Three ports for dust hoses open into the floor of a wide, flat collecting box, and one 180 mm duct leaves through its vertical back wall. We need the box's top, 50 a year. The box is 1,040 mm wide and 218 mm from back to front. Its side and front walls will be trimmed to meet your piece, whose lower edge lies 105 mm above the floor. The duct is in the middle of the width with its centre 106 mm above the floor, so it stands well above those walls. The back wall will be cut to suit whatever shape you choose.

Air should flow from the outer ports to the duct without corners where chips settle. The suction is up to 3 kPa, and the joints must be tight. The box rides on a moving carriage, so keep it light.

The duct's upper edge is 196 mm above the floor, but only the middle needs that height. A flat lid at full height would make a bigger, heavier box with dead corners. So the top is a hipped roof: a flat ridge 500 x 138 mm, 215 mm above the floor, sloping down to the walls at both sides and in front. Under 2 mm of sheet the duct keeps 17 mm of room.

The sides fall 110 mm over 270 mm, about 22 degrees, and lead the air toward the middle. The front falls the same 110 mm over 80 mm, 54 degrees.

All four faces are one blank of 2 mm DC01, cut by laser and folded along three lines. Within the piece only the two hips need a seam; the slopes stop just short of each other there, for a tight weld.

As a panel 218 mm wide, held at its edges, a side slope sees roughly 16 MPa under 3 kPa, so it needs no ribs.

CAD program (build123d, mm):

```python
"""Manifold roof, drawn upside down: z = 0 is the ridge's outer face and z runs down; y = 0 is the back edge and y runs to the front.
EAVES_Z and RIDGE_Z are heights above the workshop's floor, where the box's own floor is at 2700."""

from math import atan2, cos, degrees, hypot, radians, sin, tan
from build123d import *

SHEET = 2
BEND = 2 * SHEET  # outside radius of a fold
EDGE_BREAK = 0.3
MANIFOLD_W = 1040
MANIFOLD_D = 218
EAVES_Z = 2805
RIDGE_Z = 2915
RIDGE = (500, 138)
ROOF_DROP, ROOF_RUNS = RIDGE_Z - EAVES_Z, ((MANIFOLD_W - RIDGE[0]) / 2, MANIFOLD_D - RIDGE[1])  # at the sides, and in front
UP = (0, 0, 1)


def block(x, y, z, mode=Mode.ADD):
    """A box; each size is a length about the origin, or (from, to)."""
    spans = [span if isinstance(span, tuple) else (-span / 2, span / 2) for span in (x, y, z)]
    with Locations(tuple((a + b) / 2 for a, b in spans)):
        Box(*(b - a for a, b in spans), mode=mode)


def break_rim(builder, size):
    """Breaks a formed sheet's cut edges on both faces."""
    if size:
        cuts = [face for face in builder.faces() if 2 * face.area < SHEET * face.outer_wire().length]
        chamfer([edge for face in cuts for edge in face.edges() if edge.length > 2 * BEND], size)


def flange(a, b, length, angle=90, root=(0, 0), tip=None):
    """Folds a flange up from the edge a-b of a sheet on XY that lies left of it; root and tip widen the leg at a and b."""
    a, b, rise = Vector(*a), Vector(*b), Vector(UP)
    along, span = (b - a).normalized(), (b - a).length
    out, pivot, tip = along.cross(rise), a + rise * BEND, tip or root
    with BuildSketch(Plane(a, along, out)) as edge:
        Rectangle(span, SHEET, align=Align.MIN)
    revolve(edge.sketch, Axis(pivot, -along), angle)
    c, s = cos(radians(angle)), sin(radians(angle))
    inside = rise * c - out * s
    with BuildSketch(Plane(pivot - inside * BEND, out * c + rise * s, inside)) as leg:
        Polygon((0, -root[0]), (length, -tip[0]), (length, span + tip[1]), (0, span + root[1]), align=None)
    extrude(leg.sketch, SHEET, dir=inside)


edge = EDGE_BREAK

drop, (side_run, front_run) = ROOF_DROP, ROOF_RUNS
side, front = atan2(drop, side_run), atan2(drop, front_run)
x, y = RIDGE[0] / 2 - BEND * tan(side / 2), RIDGE[1] - BEND * tan(front / 2)
side_leg, front_leg = hypot(drop, side_run) - BEND * tan(side / 2), hypot(drop, front_run) - BEND * tan(front / 2)
with BuildPart() as part:
    block(2 * x, (0, y), (0, SHEET))
    flange((x, 0), (x, y), side_leg, degrees(side), tip=(0, front_run))
    flange((x, y), (-x, y), front_leg, degrees(front), tip=(side_run - 2, side_run - 2))
    flange((-x, y), (-x, 0), side_leg, degrees(side), tip=(front_run, 0))
    break_rim(part, edge)

result = part.part
```
